This panel closes one of the two outer bays in the front of a tube furnace's cabinet. Inside are mains wiring and the cooling fans. The fans are taken out through these bays for service, so the panel must come off with a tool and go back many times.

The opening is 380 mm wide and 388 mm high, between 35 mm square tubes. The panel must lie flush with their outer faces. In each corner a tab reaches 42 mm along both edges, its front 1.5 mm behind the frame's face, with an M5 thread 15 mm from each edge. The screws have toothed washers 10 mm across and are the panel's only earth connection.

Cooling air enters at the rear of the cabinet, so this bay stays closed. The panel carries only its own weight and the odd knock. Quantity: 80 a year.

Flush fitting on tabs 1.5 mm deep calls for 1.5 mm sheet. The panel is laser cut from DC01, folded on four sides and powder coated. At 377 × 385 mm it leaves a 1.5 mm gap all round.

It is held only at its corners, where a flat sheet of this size would flex between the screws. Folds 14 mm deep stiffen all four edges. They stop short of the corners and clear the tabs by 4.5 mm, with a small relief cut at each end so that the sheet does not tear in folding.

The four holes are 350 mm apart across and 358 mm up. At 6 mm for M5 screws, they let the panel shift by 0.5 mm to even out its gaps. The seat round each hole is masked from the powder, because the toothed washers must bite bare steel to earth the panel. There are no air slots, since the air comes in at the rear.

The part in build123d (millimetres):

```python
"""Side panel."""

from build123d import *

SIDES = (-1, 1)
ABOVE = (0, 0, 1)
SKIN = 1.5
PLATE = 2
CLEAR = {3: 3.4, 4: 4.5, 5: 5.5, 6: 6.6, 8: 9}
CABINET_L = 1660
FRAME_Z, DECK_Z = 90, 550
BOX = 35
POST_X = (CABINET_L - BOX) / 2
MULLION_X = 397.5
FRAME_TOP = DECK_Z - PLATE
OPENING_LOW, OPENING_TOP = FRAME_Z + BOX, FRAME_TOP - BOX
OPENING_H = OPENING_TOP - OPENING_LOW
SIDE_OPENING = POST_X - MULLION_X - BOX
PANEL_GAP, PANEL_FOLD = 1.5, 14
TAB = 42
TAB_SCREW = 15
TAB_PLAY = 3


def grid(pitches):
    """The four corners of a hole pattern."""
    return [(i * pitches[0] / 2, j * pitches[1] / 2) for i in SIDES for j in SIDES]


def bent(corners, t):
    """The section of a folded sheet: one face runs through the corners, and the metal lies to its left."""
    points = [Vector(*c) for c in corners]
    ways = [(b - a).normalized() for a, b in zip(points, points[1:])]
    normals = [Vector(-w.Y, w.X) for w in (ways[0], *ways, ways[-1])]
    backs = [p + (m + n) * (t / (1 + m.dot(n))) for p, m, n in zip(points, normals, normals[1:])]
    with BuildSketch() as section:
        Polygon(*points, *backs[::-1], align=None)
        for face, back, a, b in zip(points[1:], backs[1:], ways, ways[1:]):
            outer, inner = (face, back) if a.cross(b).Z > 0 else (back, face)
            fillet(section.vertices().sort_by_distance(inner)[0], t)
            fillet(section.vertices().sort_by_distance(outer)[0], 2 * t)
    return section.sketch


def fold(edge, outward, length, depth, t=SKIN):
    """Folds a flange down from an edge of the sheet whose top is z = 0, with a relief at each end."""
    plane = Plane(origin=edge, x_dir=outward, z_dir=Vector(outward).cross(Vector(ABOVE)))
    with Locations(plane):
        Box(5 * t, 4 * t, length + 2 * t, mode=Mode.SUBTRACT)
    extrude(plane * bent([(0, -depth), (0, 0), (-2.5 * t, 0)], t), length / 2, both=True)


def drill(spots, d, depth, plane=Plane.XY):
    """Round holes at spots of a plane, reaching depth to both sides of it."""
    with Locations(*[plane.location * Pos(*spot) for spot in spots]):
        Cylinder(d / 2, 2 * depth, mode=Mode.SUBTRACT)


opening = SIDE_OPENING

wide, high = opening - 2 * PANEL_GAP, OPENING_H - 2 * PANEL_GAP
with BuildPart() as sheet:
    with BuildSketch():
        RectangleRounded(wide, high, 2)
    extrude(amount=-SKIN)
    for side in SIDES:
        fold((side * wide / 2, 0, 0), (side, 0, 0), high - 2 * (TAB + TAB_PLAY), PANEL_FOLD)
        fold((0, side * high / 2, 0), (0, side, 0), wide - 2 * (TAB + TAB_PLAY), PANEL_FOLD)
    drill(grid((opening - 2 * TAB_SCREW, OPENING_H - 2 * TAB_SCREW)), CLEAR[5] + 0.5, SKIN)

result = sheet.part
```
